This plate closes the rear of a slide base and holds two guide bars. Datum: middle of the bed's milled seat, at the plate's rear face; x across, z up, in mm.

- Bed: 344 wide, seat 22 deep, holes for M6 from below at x ±32, ±95, ±160, 10 in from the rear face.
- Bars: x ±142, z 46. Their ends are 47 in diameter and 20.3 long, behind a 50 shoulder. They have end play to take up, and each loads the plate with up to 2 kN sideways.
- Side covers: M4 on both side edges, 7 in, z 14 and 78.
- Top cover: lies at z 128, M4 at x ±100, 10 in.
- Rear face: terminal box, M4 at x -149 and -77, z 5 and 123; air unit, M4 at x -35 and 5, z 55; M20 conduit gland at x 95, z 34; one M5 earth screw.

Release-agent spray reaches it. 200 a year.

Everything bolts to one flat piece, so it is a 344 x 128 x 20 mm plate, laser-cut from S235 and blackened. The foot is faced first and the bar seats are bored from it, because their height above the bed decides whether the slide runs freely.

The 20 mm thickness suits the 20.3 mm bar ends and leaves 7 mm of steel each side of the M6 threads in the foot. Bearing pressure is low: 2,000 N / (47 x 20) = 2.1 MPa. An M6 set screw from each side edge presses on its bar end and takes up the play.

The M6 hole at x 95 is drilled 21 mm deep. It ends 3 mm below the gland's hole, so it must not go deeper. The M6 holes at x ±160 limit the side covers' lower M4 holes: with 8 mm of thread and the usual three pitches below it, these would be 10.1 mm deep and break into the M6 threads by up to 0.8 mm. All four side cover holes are therefore drilled 8.5 mm deep, with 7 mm of thread cut by a bottoming tap, which leaves 0.7 mm of steel beside the M6 threads. The front end plate has the same holes, so its designer is asked for the same depths. The box and air unit use blind M4 threads, which keep spray from passing through to the slide.

The part in build123d (millimetres):

```python
"""Rear end plate.

Y runs to the rear from the plate's front face, so its rear face is at y = 20. Z counts from the floor, so the bed's seat is at z = 80.
"""

from build123d import *

RIGHT = (1, 0, 0)
LEFT = (-1, 0, 0)
BACK = (0, 1, 0)
UP = (0, 0, 1)
DOWN = (0, 0, -1)
PITCH = {3: 0.5, 4: 0.7, 5: 0.8, 6: 1, 8: 1.25, 10: 1.5}
CORE = {3: 2.5, 4: 3.3, 5: 4.2, 6: 5, 8: 6.8, 10: 8.5}
LEAD_IN = 0.5


def grid(us, vs):
    return [(u, v) for u in us for v in vs]


def at_x(x, points):
    return [(x, y, z) for y, z in points]


def at_y(y, points):
    return [(x, y, z) for x, z in points]


SLIDE_HALF = 172
SKID_TOP = 66
BED_T, SKIM = 15, 1  # the seats of end plates, rail and bush blocks are milled this deep
BED_TOP = SKID_TOP + BED_T - SKIM
END_T, END_TOP = 20, 208
END_SCREW_XS = (-160, -95, -32, 32, 95, 160)
BAR_X = 142
BAR_Z = 126
BAR_END_D = 47
TOP_COVER_SCREW_XS = (-100, 100)  # they hold the top cover's rear end
SIDE_SCREW_INSET, SIDE_SCREW_ZS = 7, (94, 158)
SLIDE_GLAND_AT = (95, 114)
INLET_AT = (-113, 144)
INLET_SCREWS = grid((-36, 36), (-59, 59))
REGULATOR_AT = (-15, 135)
AIR_UNIT_SCREWS = [(-20, 0), (20, 0)]
BASE_EARTH_AT = (-52, 188)
GLAND_THREAD = 20


def facing(way, point=(0, 0, 0)):
    """A place whose Z points the given way."""
    return Location(Plane(point, x_dir=BACK if abs(way[0]) > 0.999 else Vector(RIGHT) - Vector(way) * way[0], z_dir=way))


def block(x, y, z, mode=Mode.ADD):
    with Locations((x[0], y[0], z[0])):
        Box(x[1] - x[0], y[1] - y[0], z[1] - z[0], align=Align.MIN, mode=mode)


def drill(way, points, d, depth):
    """Holes whose mouths look the given way."""
    with Locations(*[facing(way, p) for p in points]):
        Cylinder(d / 2, depth, align=(Align.CENTER, Align.CENTER, Align.MAX), mode=Mode.SUBTRACT)


def tap(way, points, m, depth):
    """Blind threads, drilled three pitches deeper."""
    drill(way, points, m, depth)
    drill(way, points, CORE[m], depth + 3 * PITCH[m])


def seat(way, points, d, depth):
    """Bores that fit, with a lead-in."""
    drill(way, points, d, depth)
    with Locations(*[facing(way, p) for p in points]):
        Cone(d / 2, d / 2 + LEAD_IN, LEAD_IN, align=(Align.CENTER, Align.CENTER, Align.MAX), mode=Mode.SUBTRACT)


def moved(points, centre):
    return [(centre[0] + u, centre[1] + v) for u, v in points]


def end_plate_features(outer, inner):
    """What both end plates have; outer and inner are the Y of their faces."""
    inward = 1 if inner > outer else -1
    block((-SLIDE_HALF, SLIDE_HALF), (0, END_T), (BED_TOP, END_TOP))
    seat((0, inward, 0), at_y(inner, [(-BAR_X, BAR_Z), (BAR_X, BAR_Z)]), BAR_END_D, END_T)
    tap(DOWN, [(x, END_T / 2, BED_TOP) for x in END_SCREW_XS], 6, 18)
    for way in (LEFT, RIGHT):
        side_screws = at_x(way[0] * SLIDE_HALF, grid([outer + inward * SIDE_SCREW_INSET], SIDE_SCREW_ZS))
        drill(way, side_screws, 4, 7)
        drill(way, side_screws, CORE[4], 8.5)  # stops short of the foot's outer M6 threads


with BuildPart() as plate:
    end_plate_features(END_T, 0)
    for way in (LEFT, RIGHT):
        drill(way, [(way[0] * SLIDE_HALF, END_T / 2, BAR_Z)], 6, SLIDE_HALF - BAR_X)
    tap(UP, [(x, END_T / 2, END_TOP) for x in TOP_COVER_SCREW_XS], 4, 8)
    drill(BACK, at_y(END_T, [SLIDE_GLAND_AT]), GLAND_THREAD, END_T)
    tap(BACK, at_y(END_T, moved(INLET_SCREWS, INLET_AT) + moved(AIR_UNIT_SCREWS, REGULATOR_AT)), 4, 11)
    tap(BACK, at_y(END_T, [BASE_EARTH_AT]), 5, 9)

result = plate.part
```
